This is the runner on which one side of a 55 kg spray drone lands. Two leg fittings sit 85 mm either side of its middle, each with an M4 through bolt 19° off level. Two cross-tube fittings have level M4 bolts 142 mm from the middle and reach out to 149 mm. All have bores for 25 mm round bar or tube. Foam pads 150 mm long are pushed over both ends, clear of the fittings, and are all that touches the ground; a landing puts 440 N on each. Any open end can take a standard plug. We need 200 a year.

Between the fittings and the pads the runner is a cantilever. I saw it from 25 x 1.2 mm aluminium tube, 6061-T6, drill it and anodise it.

Fittings and pads need at least 2 × (149 + 150) = 598 mm. I make it 630 mm, which leaves 16 mm between each pad and its neighbour. The pad's middle then lies 155 mm outside the leg, so the landing bends the tube with 440 × 0.155 = 68 N m. Over a section modulus of 510 mm³ that is 134 MPa, about half of what the alloy stands before it yields. A landing on one end of each skid would use up that margin.

The four cross holes are 4.2 mm. Two run level and two at 19°, as the bolts do, so all pass near mid-height, where bending stresses the tube least.

CAD program (FreeCAD, mm):

```python
"""Skid, along z from its middle. On the drone x is level and points outboard, and -y is up."""

import math
import FreeCAD as App
import Part
from FreeCAD import Vector

SKID_L = 630
LEG_D = 25
LEG_WALL = 1.2
LEG_Y = 85
LEG_LEAN = 19
CROSS_Y = 118
TEE_HOLE = 4.2
LEVEL_BOLT_AT = 24
SIDES = (1, -1)


def sin(angle):
    return math.sin(math.radians(angle))


def cos(angle):
    return math.cos(math.radians(angle))


def polar(radius, angle):
    return radius * cos(angle), radius * sin(angle)


def rod(start, end, d):
    return Part.makeCylinder(d / 2, (end - start).Length, start, end - start)


def ring(outside, bore, length):
    return Part.makeCylinder(outside / 2, length).cut(Part.makeCylinder(bore / 2, length))


SKID_BOLTS = [(s * LEG_Y, -LEG_LEAN) for s in SIDES] + [(s * (CROSS_Y + LEVEL_BOLT_AT), 0) for s in SIDES]
d = LEG_D
wall = LEG_WALL
start = -SKID_L / 2
end = SKID_L / 2
bolts = SKID_BOLTS

tube = ring(d, d - 2 * wall, end - start).translated(Vector(0, 0, start))
for z, angle in bolts:
    tube = tube.cut(rod(Vector(*polar(-d, angle), z), Vector(*polar(d, angle), z), TEE_HOLE))

result = tube.removeSplitter()
Part.show(result)
```
